We need a piece that lets a child swap wheels, propellers and a tail on a toy gearbox's output shaft. It goes on once at the factory and must stay there when the child pulls a load off.

Measure from its back face, which runs 0.2 mm off the gearbox's end wall.
- Shaft: plain steel wire, Ø1.0, reaching 4.8 mm in, with a 0.15 mm chamfer at its end. Pushed endwise, it buckles at about 47 N.
- Wheel: faceted socket, 2.76 mm across its touching facets, 5 mm deep, seating at 3.0 mm.
- Propeller: the same kind of socket from 3.0 to 7.0 mm. Its back rim, Ø4.8 to Ø8.4, seats at 2.0 mm.
- Tail: a 1.8 mm thick fork that clicks on just beyond 3.0 mm.

Torque is 0.18 mN·m. Loads should come off at 9 to 13 N. The wire's end must be covered. Yearly need: 300,000.

Two grips have to be ranked: the wire's must beat the peg's, yet stay under the 47 N that buckles the shaft. I control both by gripping on short lands and only guiding elsewhere.

The blind bore guides the wire at 1.03 mm and grips it at 0.985 mm on the last 0.9 mm. The wire's chamfer leaves 0.75 mm of that in contact. At 0.015 mm tight, with ABS at 2400 MPa, the pressure is about 22 MPa; with friction of 0.5 I estimate 26 N to move it, to be tested. The peg is 2.79 mm for 1.2 mm beside its shoulder, 0.03 mm tight in a socket, and 2.74 mm beyond that.

A Ø8.4 flange ends at 2.0 mm to seat the propeller. A collar about 4 mm across ends at 3.0 mm to seat the wheel. The peg runs on to 7.8 mm with a rounded end, and covers the wire by 3 mm.

It is an ABS moulding, split behind the flange, with a core pin for the bore. That pin needs tuning, since 0.01 mm changes the grip by two thirds: a bore that much wider holds only about 9 N, and the piece could leave the wire with its load. A bore of 0.99 mm holds about 17 N when new; well under 0.985 mm the ABS yields, and the grip grows less than the sum says. ABS also relaxes under lasting pressure: should the grip halve, 26 N would leave 13 N, no more than the tightest load takes. So the pull must be tested on aged pieces too. If they fail, the bore's land must grow to 1.3 mm, which would hold about 40 N when new and 20 N at half.

CAD program (build123d, mm):

```python
"""Large adapter."""

from build123d import *

FACET_TIGHT = 0.04
PLAY = 0.2  # running fits
LEAD_IN = 0.3
PEG_D = 2.8
ROD_D = 1.0
ROD_BORE = ROD_D - 0.015  # the adapter is pressed on once and stays
ROD_LAND = 0.9  # the adapter grips the wire on a short land, so that the wire stays straight as it is pushed on
PEG_LAND, PEG_TIGHT = 1.2, 0.03  # an adapter's peg grips on a short land: a wheel or propeller comes off it before it leaves the wire
ROD_PLAY, PEG_PLAY = 0.03, 0.02  # beside these lands, bore and peg only guide
EGG = [  # the gearbox's outline: x along the shaft from its middle, half width, height over the shaft's axis, depth under it; only the end's x is used here
    (-18, 4.4, 4.4, 4.0), (-16, 6.6, 7.4, 5.2), (-13, 8.5, 9.9, 6.2), (-9, 9.8, 11.4, 6.8), (-4, 10.3, 12.0, 7.0),
    (1, 10.2, 11.7, 7.0), (6, 9.3, 10.4, 6.5), (10, 7.7, 8.4, 5.7), (14, 5.6, 5.9, 4.5), (18, 3.2, 3.2, 3.0)]
EGG_END = EGG[-1][0]
SHAFT_L = 46
ADAPTER_X = EGG_END + PLAY
ADAPTER_SHOULDER = 3.0
ADAPTER_L = 7.8
FLANGE_D = 8.4
FLANGE_Z = (0.7, 2.0)
CUT = Mode.SUBTRACT


def level(x, y, z):
    """A plane at the first height of z that looks toward the second."""
    return Plane((x, y, z[0]), x_dir=(1, 0, 0), z_dir=(0, 0, 1 if z[1] > z[0] else -1))


def socket(x, y, z, d, lead=0.2):
    """A round hole with a lead-in, from its mouth at z[0] to z[1]."""
    depth = abs(z[1] - z[0])
    return turned(level(x, y, z), [(0, 0), (d / 2 + lead, 0), (d / 2, lead), (d / 2, depth), (0, depth)], CUT)


def rod_socket(depth):
    """A blind bore for a wire's end, from z = 0 upward: it guides the wire in, and grips it at the bottom."""
    socket(0, 0, (0, depth), ROD_BORE)
    socket(0, 0, (0, depth - ROD_LAND), ROD_D + ROD_PLAY)


def turned(plane, points, mode=Mode.ADD):
    """A profile of (radius, height) revolved about the plane's normal."""
    with BuildSketch(Plane(plane.origin, x_dir=plane.x_dir, z_dir=-plane.y_dir)) as profile:
        Polygon(*points, align=None)
    return revolve(profile.sketch, Axis(plane.origin, plane.z_dir), mode=mode)


def adapter(steps):
    """A collar of the given steps and a round-ended peg that grips beside its shoulder, bored for the output shaft."""
    facets, land_end = PEG_D - FACET_TIGHT, ADAPTER_SHOULDER + PEG_LAND
    land, pilot = (facets + PEG_TIGHT) / 2, (facets - PEG_PLAY) / 2
    with BuildPart() as piece:
        turned(Plane.XY, [(0, 0), *steps, (land, ADAPTER_SHOULDER), (land, land_end), (pilot, land_end + LEAD_IN), (pilot, ADAPTER_L), (0, ADAPTER_L)])
        fillet(piece.edges().sort_by(Axis.Z)[-1], 0.9)
        rod_socket(SHAFT_L / 2 - ADAPTER_X)
    return piece.part


back, front = FLANGE_Z

result = adapter([(1.7, 0), (1.8, back), (FLANGE_D / 2, back), (FLANGE_D / 2 - 0.05, front), (2.1, front), (2.0, ADAPTER_SHOULDER)])
```
